The fixed half of a small open brushless motor, bolted to a drone's arm. All heights are from the arm's face.

- Four M3 screws from below on a 16 mm circle, reaching 3 mm above the arm.
- Two bearings, 4 x 9 x 4 mm, at heights 0.2 to 4.2 and 9.5 to 13.5. The shaft pulls up with 10 N in flight and is knocked down in crashes.
- A ring of stator sheets, 11.05 mm bore with a flat 5.325 mm from the axis, rests at height 6.1. It reacts 0.125 N m.
- The coils hang down to height 4.4, and their crossover wires come in to 6.4 mm from the axis.
- The rotor's outer ring, 27.9 mm across, turns from height 5.3 upward.
- Three 1.7 mm leads must get out sideways, and cooling air must get in.
- Grit and grass, no rain. Yearly need: 8,000.

Both bearing seats must share one axis and nearly every surface is round, so the base is turned from 6061-T6 bar; the vents, screw holes and flat are then milled.

- **Bearings.** The seats are 8.988 mm, a light press for a 9 mm ring. A 7.8 mm bore between them leaves a shoulder for each. The lower one takes the upward pull, the upper one the knocks.
- **Stator.** A 12 mm step carries it at 6.1 mm and stays inside the crossovers. The tube above is 11 mm with a flat 5.3 mm from the axis, which sets the stator's angle and takes its torque. The wall behind the flat is 0.8 mm.
- **Floor.** It is 3 mm thick, all of it thread for the screws, and 1.4 mm below the coils.
- **Rim.** It flares to 27.9 mm to match the rotor and ends 0.3 mm below it.
- **Vents.** Four round bites between the screws let air in and leads out.

The model, in build123d:

```python
"""Motor base. The leads leave by the vent toward -x."""

import math
from build123d import *

M3 = 3
MOTOR_CIRCLE = 16  # four M3, the standard 16 mm mount of the 22 mm motors
MOTOR_D, BASE_D, BASE_T, BASE_FLARE, RIM_Z, RIM_TOP, RIM_BORE = 27.9, 25.6, 3, 1.8, 3.6, 5, 24.6
VENT_AT, VENT_R = 13, 6
BEARING_D = 9
BEARING_W = 4
BEARING_Z, BEARING_STOP_D, BEARING_SEAT = (0.2, 9.5), 7.8, BEARING_D - 0.012  # N7
TUBE_D, TUBE_STEP_D, TUBE_TOP = 11, 12, BEARING_Z[1] + BEARING_W
TUBE_FLAT = TUBE_D / 2 - 0.2  # lines the laminations up, clocks the stator and takes its torque
STATOR_Z = 6.1
UP = (Align.CENTER, Align.CENTER, Align.MIN)


def polar(radius, angle):
    return radius * math.cos(math.radians(angle)), radius * math.sin(math.radians(angle))


def section(points):
    """The face to revolve about z, from (radius, z) points."""
    return Face(Wire.make_polygon([(r, 0, z) for r, z in points]))


MOTOR_SCREWS = [polar(MOTOR_CIRCLE / 2, 45 + 90 * k) for k in range(4)]

lower, upper = BEARING_Z[0] + BEARING_W, BEARING_Z[1]
bore, stop, tube = BEARING_SEAT / 2, BEARING_STOP_D / 2, TUBE_D / 2
with BuildPart() as base:
    revolve(section([
        (bore + 0.2, 0), (BASE_D / 2, 0), (BASE_D / 2, BASE_FLARE), (MOTOR_D / 2, RIM_Z), (MOTOR_D / 2, RIM_TOP), (RIM_BORE / 2, RIM_TOP), (RIM_BORE / 2, BASE_T),
        (TUBE_STEP_D / 2, BASE_T), (TUBE_STEP_D / 2, STATOR_Z), (tube, STATOR_Z), (tube, TUBE_TOP - 0.3), (tube - 0.3, TUBE_TOP), (bore + 0.2, TUBE_TOP),
        (bore, TUBE_TOP - 0.2), (bore, upper), (stop, upper), (stop, lower), (bore, lower), (bore, 0.2)]), Axis.Z)
    with PolarLocations(VENT_AT, 4):
        Cylinder(VENT_R, RIM_Z, align=UP, mode=Mode.SUBTRACT)
    with Locations(*MOTOR_SCREWS):
        Cylinder(M3 / 2, BASE_T, align=UP, mode=Mode.SUBTRACT)
    with Locations((TUBE_FLAT, 0, STATOR_Z)):
        Box(1, TUBE_D, TUBE_TOP, align=(Align.MIN, Align.CENTER, Align.MIN), mode=Mode.SUBTRACT)

result = base.part
```
